Water must stay out of a wiper motor's gear case, and the same seal has to push the snap-on plastic cover up against its clips so that it doesn't rattle. The joint's outline is a circle of 34 mm radius round the output shaft, merged with a box that runs from 24 mm left to 25 mm right of the shaft and 58 mm forward, with front corners of 9 and 6.5 mm and a 2 mm radius in each of the two inward corners where the box meets the circle. The cover has a groove from 1.2 to 3.65 mm inside that outline, facing the flat rim of the case. With the clips latched, groove floor and rim are 1.7 mm apart; while the cover is being pushed on, 1.4 mm. The seal is fitted to the cover before the cover is turned over. Grease lies inside, salt spray outside. Quantity: 200,000 a year.

Hand-fitted plastic clips can't squeeze solid rubber far, so I use soft closed-cell NBR foam, which resists grease and doesn't soak up water. Adhesive on one face keeps it in the groove when the cover is turned over.

The sheet is 2.5 mm thick. Latched at 1.7 mm it is squeezed by 32%, which seals and keeps the clips loaded. Pushed to 1.4 mm it reaches 44%, and the foam can spring back from that.

The ring follows the groove, 2.15 mm wide, with 0.15 mm free on each side so that it drops in without folding. It is one closed loop with no joint to leak.

A steel-rule die cuts it from sheet. That tool is cheap, and an even thickness is all the process asks.

The model, in CadQuery:

```python
"""Cover gasket."""

import cadquery as cq

case_r = 34
case_x = (-24, 25)
case_front = -58
case_wall = 3.5
cover_lip = 1.2
cover_play = 0.15
gasket_t = 2.5


def case_body(inset):
    """The case outline, moved in by inset, as a plate of the gasket's thickness."""
    left, right = case_x[0] + inset, case_x[1] - inset
    front = case_front + inset
    neck = (
        cq.Workplane("XY", origin=(left, front, 0))
        .box(right - left, -front, gasket_t, centered=False)
        .edges("|Z and <X and <Y")
        .fillet(9 - inset)
        .edges("|Z and >X and <Y")
        .fillet(6.5 - inset)
    )
    return (
        cq.Workplane("XY")
        .circle(case_r - inset)
        .extrude(gasket_t)
        .union(neck)
        # the two corners where the neck meets the round
        .edges("|Z")
        .edges(cq.selectors.BoxSelector((-case_r, -case_r, -1), (case_r, -1, gasket_t + 1)))
        .fillet(2 + inset)
    )


gasket = case_body(cover_lip + cover_play).cut(case_body(case_wall))

result = gasket
```
